Two corner nuts on a heatsink need raised seats that also keep them captive. That makes 200,000 seats a year.

Heights count from the top of the nickel-plated cast aluminium base, which is 2.5 mm thick there and has an 8 mm hole. The edges of this ear are only 5.3 mm from the hole's axis, so nothing may be pressed or swaged into it. Fins begin 5 mm from the axis. The base is soldered in an oven at about 170 °C, and the seat can go through with it.

The nut has an 8 mm head, a 5.4 mm shank and, 5.6 mm below the head, a 6.6 mm flare that is 0.5 mm thick. The flare is formed after the nut is fitted. Run down, the nut stops on its stud with its head 3.2 mm above the base, and must stay 0.5 mm clear of your part. Undone, it must rise 4.2 mm from your seat and then be caught. There is no clamp load.

Since the ear cannot stand pressing, the collar is soldered in. A 7.9 mm spigot, 2.5 mm long, leaves 0.05 mm all round for solder in the 8 mm hole, and a 9 mm body rests on the base.

The body is 2.7 mm high, which is the nut's 3.2 mm less the 0.5 mm of clearance. The shank turns in a 5.8 mm hole. Below a lip 1.4 mm thick the bore opens to 7 mm, so the 6.6 mm flare can travel up inside. It meets the lip after 5.6 - 1.4 = 4.2 mm.

The stepped bore and spigot are turned from bar in one chucking. Free-cutting steel 11SMnPb30 suits that, and strength hardly matters without a clamp load. Nickel plating lets the solder wet it.

The model, in FreeCAD:

```python
"""Collar. The raised guide of a corner nut, soldered into the base; the nut's flare stops under its lip."""

import FreeCAD as App
import Part
from FreeCAD import Vector

BASE_T = 4.5
RELIEF_DEPTH = 2
MID_POCKET_DEPTH = 1.8
THREAD_PITCH = 0.7
SHANK_HOLE = 5.8
FLARE_H = 0.5
CORNER_FLOAT = 6 * THREAD_PITCH  # a corner nut rises right off its fixed stud
MIDDLE_FLOAT = 3 * THREAD_PITCH  # the same nut also serves at the middle of the base's sides, over a washer and a pocket, and its float there sets the shank's length
WASHER_T = 0.8
SHANK_L = WASHER_T + BASE_T - MID_POCKET_DEPTH + MIDDLE_FLOAT + FLARE_H
CORNER_SEAT, CORNER_SLACK = 3.2, 0.5  # a corner nut bottoms on its stud clear of its collar, so only the springs load the socket
COLLAR_D, COLLAR_H, COLLAR_EDGE = 9, CORNER_SEAT - CORNER_SLACK, 0.2
SPIGOT_D = 7.9
SPIGOT_L = BASE_T - RELIEF_DEPTH
COLLAR_BORE = 7
COLLAR_LIP = SHANK_L - FLARE_H - CORNER_FLOAT

bottom = Vector(0, 0, -SPIGOT_L)

rim = Part.makeCylinder(COLLAR_D / 2, COLLAR_H - COLLAR_EDGE)
edge = Part.makeCone(COLLAR_D / 2, COLLAR_D / 2 - COLLAR_EDGE, COLLAR_EDGE, Vector(0, 0, COLLAR_H - COLLAR_EDGE))
spigot = Part.makeCylinder(SPIGOT_D / 2, SPIGOT_L, bottom)
shank_hole = Part.makeCylinder(SHANK_HOLE / 2, SPIGOT_L + COLLAR_H, bottom)
bore = Part.makeCylinder(COLLAR_BORE / 2, SPIGOT_L + COLLAR_H - COLLAR_LIP, bottom)

collar = rim.multiFuse([edge, spigot]).cut(shank_hole).cut(bore).removeSplitter()

result = collar
Part.show(result)
```
